An M4x0.7 lead screw is driven by a fixed nut inside a hollow shaft, and a second nut, the part wanted here, must take up the play between screw and thread. The shaft's bore is 7 mm, reamed except for its last 0.5 mm, which stays at 6.8 mm; a spring of 6.6 mm diameter pushes the nut with 41 N towards a 2.5 mm thick end lip with a 4.5 mm hole, and between spring and lip there are 9 mm. A slot 3 mm wide crosses the lip, so the nut can turn with the shaft yet slide along it. It runs greased at up to 860 rpm with the shaft, and 240 are made each year.

Sliding threads on a stainless screw want bronze, so I turn this nut from phosphor bronze and drill and tap it in the same chucking, which keeps the thread true to the outside.

The body is 6.94 mm across and slides in the bore with 0.06 mm of play. It is 8.5 mm long, about twelve turns of thread, and is meant to stand 0.5 mm off the lip, so that the spring presses on the screw and never on the shaft. Its last millimetre drops to 6.5 mm and stays clear of the unreamed end of the bore.

To turn with the shaft it has a tongue 2.9 mm wide and 2 mm long that stands in the lip's slot. The drag of 41 N on the thread is about 41 × 0.38 = 16 N mm, only some 3 N on each side of the tongue, so two flats milled on the end are enough.

The gap before the lip has to be set when the screw is run in. Both nuts turn with the shaft, so their threads let this one stand only at steps of 0.7 mm, and left to chance it can end up almost on the lip, where the spring no longer takes up the play. Push the screw against the spring until the fixed nut takes it, then measure how deep the tongue's end lies inside the shaft's end: 0.7 to 1.4 mm is right, and puts the nut 0.2 to 0.9 mm off the lip. If it lies less deep, back the screw out of the fixed nut and a turn and a half further, then push and start it again, which adds 0.7 mm. If it lies deeper, back it out only until the fixed nut lets go, turn it in one turn without pushing, then push and start it again, which takes off 0.7 mm.

The model, in CadQuery:

```python
"""Backlash nut. Slides in the shaft. The spring between the nuts draws the screw onto the flank that the weight on the screw loads too.
z = 0 is the face that the spring presses on; the tongue points up, towards the shaft's lip"""

import cadquery as cq

LEAD_IN = 0.3
SHAFT_L = 34.5
SHAFT_BORE = 7
SHAFT_LIP = 2.5
NUT_L = 11
NUT_PLAY = 0.06
NUT_TAIL_D = 6.5
NUT_TAIL_L = 1
DOG_W = 3
DOG_L = 2
DOG_PLAY = 0.1
DOG_GAP = 0.5
SPRING_L = 12
BACKLASH_L = SHAFT_L - SHAFT_LIP - DOG_GAP - SPRING_L - NUT_L
ROD_D = 4

dog_sides = (
    cq.Workplane("XY", origin=(0, 0, BACKLASH_L + DOG_L))
    .rarray(1, DOG_W - DOG_PLAY + SHAFT_BORE, 1, 2)
    .box(SHAFT_BORE, SHAFT_BORE, 2 * DOG_L)
)

nut = (
    cq.Workplane("XY")
    .circle((SHAFT_BORE - NUT_PLAY) / 2)
    .extrude(BACKLASH_L - NUT_TAIL_L)
    .faces(">Z")
    .workplane()
    .circle(NUT_TAIL_D / 2)
    .extrude(NUT_TAIL_L + DOG_L)
    .faces(">Z")
    .edges()
    .chamfer(LEAD_IN)
    .faces(">Z")
    .workplane()
    .hole(ROD_D)
    .cut(dog_sides)
)

result = nut
```
